- Job: close the belly of a small tracked robot between its side plates, and carry about 1 kg of electrics. Two motor drivers lose their heat through it.
- Datum: centre of the hull; x lengthwise, y across.
- Side plates: outer faces at y = ±172, M4 threads at x = ±25, y = ±168.
- Cross bars: 30 mm wide, centred on x = ±120, M4 threads at x = ±112, y = −110, 0 and 110.
- End panels share those bars and begin at x = ±120.25.
- Drivers, M4: (1, ±56) and (89, ±56).
- Contactor and bus block, M4: x = −62, y = −146, −98, −60 and −12.
- Tray posts, M4: x = −95 and 100, y = −73 and −3.
- Dry, dusty interiors. 25 a year.

The piece has to cover a rectangle, hold light units and conduct heat. A flat 2 mm sheet of 5052 aluminium does all three. The side plates and cross bars support its four edges, so it needs no bends.

It measures 239.5 × 344 mm. The width reaches the outer faces of the side plates. The length stops at x = ±119.75, which leaves a 0.5 mm seam to each end panel. The seam lies under the middle of a bar, so the bar backs it.

All 22 holes are 4.5 mm, for M4 screws from below: ten into plates and bars, eight into the units and four into the tray posts. With one hole size and no threads, the laser finishes the sheet in one cut. Black paint protects it. The corners are rounded to 1 mm.

The part in FreeCAD (millimetres):

```python
"""Floor."""

import FreeCAD as App
import Part
from FreeCAD import Vector

SIDES = (-1, 1)
CLEAR = {3: 3.4, 4: 4.5, 5: 5.5, 6: 6.6, 8: 9}
SKIN = 2
HULL_IN, PLATE = 164, 8
HULL_OUT, HULL_MID = HULL_IN + PLATE, HULL_IN + PLATE / 2
SEAM_X, SEAM = 120, 0.5  # floor and end panels meet under the floor bars
BAR_ROW = 8
BAR_YS = (-110, 0, 110)
FLOOR_SCREW_XS = (-25, 25)
DRIVER_SCREWS = [(-44, 0), (44, 0)]
DRIVER_AT = [(45, -56), (45, 56)]  # left track, right track: x, y
CONTACTOR_AT, BUS_AT, UNIT_SCREWS = (-62, -122), (-62, -36), [(0, -24), (0, 24)]
TRAY_X = 20
TRAY_Y = -38
TRAY_POST_AT = [(x, y) for x in (-115, 80) for y in (-35, 35)]


def spots_of(at, spots):
    return [(at[0] + x, at[1] + y) for x, y in spots]


FLOOR_UNIT_SCREWS = [p for at in DRIVER_AT for p in spots_of(at, DRIVER_SCREWS)] + [p for at in (CONTACTOR_AT, BUS_AT) for p in spots_of(at, UNIT_SCREWS)]
FLOOR_SCREWS = [(x, s * HULL_MID) for s in SIDES for x in FLOOR_SCREW_XS] + [(e * (SEAM_X - BAR_ROW), y) for e in SIDES for y in BAR_YS]

length, width = 2 * SEAM_X - SEAM, 2 * HULL_OUT
floor = Part.makeBox(length, width, SKIN, Vector(-length / 2, -width / 2, 0))
floor = floor.makeFillet(1, [e for e in floor.Edges if e.BoundBox.ZLength > SKIN / 2])

spots = FLOOR_SCREWS + FLOOR_UNIT_SCREWS + spots_of((TRAY_X, TRAY_Y), TRAY_POST_AT)
holes = [Part.makeCylinder(CLEAR[4] / 2, SKIN + 2, Vector(x, y, -1)) for x, y in spots]

result = floor.cut(holes)
Part.show(result)
```
